Job: close the oil-filled control box of a seabed sampler and carry its water valve. The box is 146 x 114 mm, of hard-anodised aluminium 6061, with bare threads and a zinc anode on its side that also protects the lid. Datum: middle of its rim, x to the rear, z up.

- Box: 2 mm seal cord in a groove of its own, 9.6 mm in from the edge; M4 threads at (±65, ±52.5).
- Valve: 480 g, underside at z 21, body from x -17 to 17 and y -25 to 65. Its M4 screws at (8, -3) and (8, 19) reach 7 mm below it.
- Oil hose: a G1/8 fitting with a 6 mm stud at (-48, -32).
- Pump: its flange is bolted to the box's rear wall at x 73, over y ±45, and rises to z 20. It must bear on the box alone.
- One M5 bleed screw, 10 mm long.

Oil up to 70 kPa above the sea, 4,500 m deep. Ten a year.

An 8 mm plate is enough for 70 kPa and for the fitting's 6 mm stud. It isn't enough for the valve: those M4 holes are drilled about 11 mm deep and would break through into the oil. So a solid pad, 70 x 72 and 13 mm high, stands under the valve. It brings the valve to z 21 and leaves about 10 mm of metal below the threads.

The pad lies 8 mm off the middle, towards the side where the valve reaches out to y 65. The bleed hole also goes through it, so the 10 mm screw stays inside the metal.

The lid is 145 mm long, 0.5 mm short of the box at each end. At full length, a small shift in its screw holes would push it against the pump's flange and hold that off its seal.

It is milled from plate and hard anodised. The valve's threads and the seats of the lid screws' heads are masked and stay bare, so the screws bond valve and lid to the box and its anode. Being of the box's alloy, it shrinks with it.

The part in OpenSCAD (millimetres):

```openscad
// Control lid.

$fn = 96;

PITCH = 0.7;  // M4
CLEAR = 4.5;  // M4
PORT_D = 9.73;
BLEED_D = 5;
BOX_W = 114;
BOX_R = 8;
CONTROL_L = 146;
LID_T = 8;
LID_SCREW_INSET = [8, 4.5];
LID_SHORT = 0.5;  // at each end, so that the pump's flange bears on the box alone
CONTROL_PAD = [70, 72, 13];
CONTROL_PAD_AT = [-2, 8];
CONTROL_BLEED = [26, 20];
LID_PORT = [-48, -32];
VALVE_SCREWS = [[8, -3], [8, 19]];
SIDES = [-1, 1];
TOP = LID_T + CONTROL_PAD[2];
eps = 0.01;

module rounded_rectangle(x, y, r) {
    offset(r) square([x - 2 * r, y - 2 * r], center = true);
}

// Drilled down from height z.
module bore(points, z, d, depth) {
    for (p = points)
        translate([p[0], p[1], z - depth])
            cylinder(d = d, h = depth + eps);
}

// Blind threads, drilled three pitches deeper.
module tapped(points, z, d, depth) {
    bore(points, z, d, depth);
    bore(points, z, d - PITCH, depth + 3 * PITCH);
}

function lid_screws(length) =
    let (x = length / 2 - LID_SCREW_INSET[0], y = BOX_W / 2 - LID_SCREW_INSET[1])
    [for (i = SIDES, s = SIDES) [i * x, s * y]];

module box_lid(length, pad, pad_at, bleed) {
    difference() {
        union() {
            linear_extrude(LID_T)
                rounded_rectangle(length - 2 * LID_SHORT, BOX_W, BOX_R);
            translate(pad_at)
                linear_extrude(LID_T + pad[2])
                    rounded_rectangle(pad[0], pad[1], 4);
        }
        bore(lid_screws(length), LID_T, CLEAR, LID_T + eps);
        bore([bleed], LID_T + pad[2], BLEED_D, LID_T + pad[2] + eps);
    }
}

difference() {
    box_lid(CONTROL_L, CONTROL_PAD, CONTROL_PAD_AT, CONTROL_BLEED);
    tapped(VALVE_SCREWS, TOP, 4, 9);
    bore([LID_PORT], LID_T, PORT_D, LID_T + eps);
}
```
